Please design the seal between the lid, deck and bowl of a benchtop centrifuge. It has to keep spills in the chamber and press the bowl down onto its support.

Zero is the deck's upper face. The deck is 1.52 mm steel with a round hole of 166 mm radius, and its edge is yours to use. The bowl's flat rim lies under the deck at −4.5 mm, between radii of 168 and 172 mm. The closed lid's flat underside is at +8 mm; it comes down on a hinge at the rear and is shut by hand, so the seal must yield easily. On the deck you have room out to a radius of 178 mm, except at four screws, whose washers reach in to 174.8 mm. Warm chamber air has to leave at the rear, through about 120 mm of the circumference. Users wipe it with 70% ethanol. One per machine, 3,000 a year.

One EPDM ring does all three jobs. A groove grips the deck's edge, so it is simply pushed on.

Below the groove, a small bead reaches to −5.2 mm. The bowl's rim is at −4.5 mm, so the bead is squeezed by 0.7 mm, which seals the rim and holds the bowl down.

Above, I use a thin lip that leans outward instead of a solid bead, because a lip bends where a bead would have to be crushed. It stands 9.5 mm high, and the lid bends it by 1.5 mm. At the rear the lip is cut away over 120 mm, from 3 mm above the deck, and the air leaves there. The outer flange ends at a radius of 174.5 mm. That is only 0.3 mm short of the screws' washers, so whoever fits them must see that none traps the flange's edge. Moulding suits the section: the undercuts are small enough to stretch off the tool.

CAD program (OpenSCAD, mm):

```openscad
// Gasket. Grips the edge of the deck; the bead under it seals on the bowl's rim and presses the bowl onto its support; its lip bends under the lid.

$fn = 360;

SHEET = 1.52;
DECK = 258;
BOWL_RIM = 253.5;
DECK_HOLE = 166;
LID_PLATE_Z = 266;

r = DECK_HOLE;
foot = BOWL_RIM - DECK + 0.2;
bead = BOWL_RIM - DECK - 0.7;
lip = LID_PLATE_Z - DECK + 1.5;

module gasket() {
    difference() {
        rotate_extrude()
            polygon([
                [r + 5, foot], [r + 4, bead], [r + 3, bead], [r + 2, foot],
                [r - 2.5, foot], [r - 2.5, 2.5], [r + 6, lip], [r + 6.8, lip - 0.7], [r + 0.5, 2.5],
                [r + 7.5, 2.2], [r + 8.5, 1.2], [r + 8.5, -0.3], [r + 0.4, 0],
                [r + 0.4, -SHEET], [r + 5, -SHEET]
            ]);
        // the chamber's air leaves here
        translate([r - 20, -60, 3])
            cube([40, 120, lip]);
    }
}

gasket();
```
